- First gear of a robot's tool-roll drive, on a 0.9 kW servomotor.
- Measured from the motor's flange face: shaft 19 diameter with its shoulder at 5 and its end at 40, key 6 wide, M6 thread in the end.
- Driven gear: 56 teeth, module 1.5, case-hardened, face from 32 to 44, on a centre distance of 72.
- The part is fitted to the motor first and then enters the gear room through the motor's 80 mm register.
- Held by an M6 screw on a 28 mm washer.
- Peak torque 9.4 N m; up to 4,000 rpm, reversing; grease.
- Quantity: 400 a year.

Centres of 72 mm at module 1.5 make 96 teeth in all, so this gear has 40. Its tip circle is 63 mm and passes through the 80 mm register with the motor.

The teeth are 16 mm wide against the mate's 12, which leaves the mesh covered if the motor sits slightly fore or aft. Load is small: 9.4 / 0.030 = 313 N, or about 45 MPa in tooth bending. Wear at 4,000 rpm decides the material, hence case-hardened 16MnCr5, hobbed, with a ground bore. The quench distorts the teeth, so their flanks are honed after it, to ISO 1328 grade 7 about the bore.

The mesh lies well ahead of the motor's shoulder. A hub of 30 mm diameter fills that distance, so the screw and washer clamp the gear against the shoulder and no spacer is needed. The keyway runs the full length and can be broached in one pass.

CAD program (FreeCAD, mm):

```python
"""J6 pinion. The motor's flange face is at z = -124, and its shaft points to +z."""

from math import acos, cos, degrees, pi, radians, sin, tan
import FreeCAD as App
import Part
from FreeCAD import Vector

Z = Vector(0, 0, 1)
LEAD_IN = 0.5
SHAFT_SHOULDER = 5  # ahead of a motor's flange face
BACKLASH = 0.1
SHAFT_TEETH = (40, 56)  # this gear and its mate
MODULE = 1.5
KEYS = {6: (6, 3.5, 2.8)}  # DIN 6885: height, depth in the shaft and in the hub
CASING_REAR = -95


def polar(radius, angle):
    return radius * cos(radians(angle)), radius * sin(radians(angle))


def gap_flank(module, count, backlash=BACKLASH):
    """Root, foot, middle and tip of an involute flank, as (radius, angle from the middle of the gap)."""
    pitch, pressure = module * count / 2, radians(20)
    base, root, tip = pitch * cos(pressure), pitch - 1.25 * module, pitch + 1.1 * module

    def angle(radius):
        roll = acos(min(1, base / radius))
        return degrees((pi / 2 + backlash / module) / count + tan(roll) - roll - tan(pressure) + pressure)

    foot = max(base, root + 0.2 * module)
    return [(root, angle(foot) - degrees(0.12 * module / root)), *[(r, angle(r)) for r in (foot, (foot + tip) / 2, tip)]]


def gap_wire(left, right, crown):
    """A tooth gap from the four points of each flank."""
    return Part.Wire([
        Part.LineSegment(left[0], right[0]).toShape(),
        Part.LineSegment(right[0], right[1]).toShape(),
        Part.Arc(*right[1:]).toShape(),
        Part.LineSegment(right[3], crown).toShape(),
        Part.LineSegment(crown, left[3]).toShape(),
        Part.Arc(*left[:0:-1]).toShape(),
        Part.LineSegment(left[1], left[0]).toShape(),
    ])


MOTOR_FACE = CASING_REAR - 29
hub_d, hub_end = 30, MOTOR_FACE + SHAFT_SHOULDER
bore, key = 19, 6
count, start, end = SHAFT_TEETH[0], -93, -77

# Hub, rim and bore, with a lead-in on each corner that stands out
hub_r, tip_r, bore_r = hub_d / 2, MODULE * (count + 2) / 2, bore / 2
profile = [
    (bore_r + LEAD_IN, hub_end),
    (hub_r - LEAD_IN, hub_end),
    (hub_r, hub_end + LEAD_IN),
    (hub_r, start),
    (tip_r - LEAD_IN, start),
    (tip_r, start + LEAD_IN),
    (tip_r, end - LEAD_IN),
    (tip_r - LEAD_IN, end),
    (bore_r + LEAD_IN, end),
    (bore_r, end - LEAD_IN),
    (bore_r, hub_end + LEAD_IN),
]
points = [Vector(r, 0, z) for r, z in profile]
blank = Part.Face(Part.makePolygon(points + points[:1])).revolve(Vector(0, 0, 0), Z, 360)
blank = blank.rotated(Vector(0, 0, 0), Z, 180 / count)  # the seam falls in a tooth gap and in the keyway

# Teeth
flank = gap_flank(MODULE, count)
left, right = ([Vector(*polar(r, side * a), start) for r, a in flank] for side in (1, -1))
gap = Part.Face(gap_wire(left, right, Vector(flank[3][0] + MODULE, 0, start))).extrude(Z * (end - start))
gaps = [gap.rotated(Vector(0, 0, 0), Z, (k + 0.5) * 360 / count) for k in range(count)]
pinion = blank.cut(gaps)

# Keyway
keyway = Part.makeBox(bore_r + KEYS[key][2], key, end - hub_end, Vector(0, -key / 2, hub_end))
result = pinion.cut(keyway)
Part.show(result)
```
